- Behind a toy robot's two chest doors is a window. This part closes it from inside, shows a pair of guns, and holds a red lamp in each muzzle.
- Datum: x from the robot's middle, y to the rear, z up from the floor.
- The chest wall lies from y = −34.5 to −32.5. Half of its symmetric window has corners (x, z) at (13, 238), (28.5, 254), (28.5, 301) and (23, 306).
- Two posts of 5.4 mm stand behind the wall at x = ±35.5, z = 260, and end at y = −25. They take 2.6 mm screws from behind.
- The lamps are 5 mm LEDs, 8.6 mm long, with a flange 5.8 mm across and 1 mm thick. They enter from behind at x = ±14, z = 284.
- The gear case starts at y = −13.5, with screw bosses out to y = −19.6, and the lamps' leads need room before it.
- The closed doors leave nothing in front of y = −34.5.
- No load but a child's fingers. 100,000 a year.

The child looks straight in here, so I want depth and no view past the edges. The panel is a tray with its floor from y = −25 to −23.2. Its rim is larger than the window and ends 0.1 mm behind the chest wall, which hides the joint. The inside of the tray is slightly smaller than the window, so a strip of the rim's front, about 0.2 mm wide, shows all round; it is painted like the rest.

ABS, injection moulded and painted, suits this. Everything draws straight to front or back, with no slides.

Each gun is a round barrel 11 mm across at its muzzle, which ends at y = −33.5, just inside the window. A 5.1 mm hole in the floor guides the lamp, whose flange stops on the back and is glued there, since the hole does not grip. Its tip then lies 2.7 mm inside the muzzle, so the light glows out of a bore about 8 mm wide and fingers meet the barrel first. Five low ribs below the guns fill the plain floor.

Two ears, 1.8 mm thick, reach out to the posts behind the wall, with 2.9 mm screw holes.

The part in CadQuery (millimetres):

```python
"""Inner panel. The guns behind the doors, each with a lamp in its muzzle."""

import math
import cadquery as cq


def whole(half):
    """A symmetric outline from its half at u > 0."""
    return [*half, *((-u, v) for u, v in reversed(half))]


def widening(length, draft):
    """How far a drafted wall moves outward over a length."""
    return length * math.tan(math.radians(draft))


WALL = 2
DRAFT = 1  # degrees
POST_DRAFT = 2
CORNER_R = 1
ROOT_R = 0.5
CLEAR_D = 2.9
POD_Y = -34.5
CHEST_WINDOW = whole([(13, 238), (28.5, 254), (28.5, 301), (23, 306)])
PANEL_Y, LAMPS = (-25, -23.2), [(s * 14, 284) for s in (-1, 1)]  # the inner panel
PANEL_SCREWS = [(s * 35.5, 260) for s in (-1, 1)]

face, back = PANEL_Y
thickness = back - face
pod_plane = cq.Plane(origin=(0, POD_Y, 0), xDir=(-1, 0, 0), normal=(0, 1, 0))

# the body, and an ear for each screw
panel = (
    cq.Workplane("XZ", origin=(0, back, 0))
    .polyline(CHEST_WINDOW).close()
    .offset2D(1.6, "intersection")
    .extrude(back - (POD_Y + WALL + 0.1), taper=DRAFT)
)
ears = (
    cq.Workplane("XZ", origin=(0, back, 0))
    .pushPoints([(s * (28 + 39.1) / 2, 260) for s in (-1, 1)])
    .rect(39.1 - 28, 7.2)
    .extrude(thickness)
    .edges("|Y").fillet(2)
)
panel = panel.union(ears)

# the room, widest at its mouth, with all its other edges rounded
depth = face - POD_Y
room = (
    cq.Workplane(pod_plane)
    .polyline(CHEST_WINDOW).close()
    .offset2D(widening(depth, DRAFT) - 0.3, "intersection")
    .extrude(depth, taper=DRAFT)
    .edges("not <Y").fillet(CORNER_R)
)
panel = panel.cut(room)

# the guns and the ribs below them
post_length = face + 0.5 - (POD_Y + 1)
guns = (
    cq.Workplane("XZ", origin=(0, face + 0.5, 0))
    .pushPoints(LAMPS)
    .circle(11 / 2 + widening(post_length, POST_DRAFT))
    .extrude(post_length, taper=POST_DRAFT)
)
ribs = (
    cq.Workplane("XZ", origin=(0, face + 0.5, 0))
    .pushPoints([(0, z + 0.8) for z in range(250, 272, 5)])
    .rect(32 - 2 * ROOT_R, 1.6 - 2 * ROOT_R)
    .offset2D(ROOT_R)
    .extrude(3, taper=DRAFT)
)
panel = panel.union(guns).union(ribs)
roots = cq.selectors.BoxSelector((-21, face - 0.1, 249), (21, face + 0.1, 291), boundingbox=True)
panel = panel.edges(roots).fillet(ROOT_R)

# the muzzles, and the lamp holes behind them
muzzle_depth = face - 1 - POD_Y
muzzles = (
    cq.Workplane(pod_plane)
    .pushPoints(LAMPS)
    .circle(7.4 / 2 + widening(muzzle_depth, POST_DRAFT))
    .extrude(muzzle_depth, taper=POST_DRAFT)
    .edges(">Y").fillet(CORNER_R)
)
lamp_holes = (
    cq.Workplane("XZ", origin=(0, back, 0))
    .pushPoints(LAMPS)
    .circle(5.1 / 2)
    .extrude(thickness + 1)
)
screw_holes = (
    cq.Workplane("XZ", origin=(0, back, 0))
    .pushPoints(PANEL_SCREWS)
    .circle(CLEAR_D / 2)
    .extrude(thickness)
)
result = panel.cut(muzzles).cut(lamp_holes).cut(screw_holes)
```
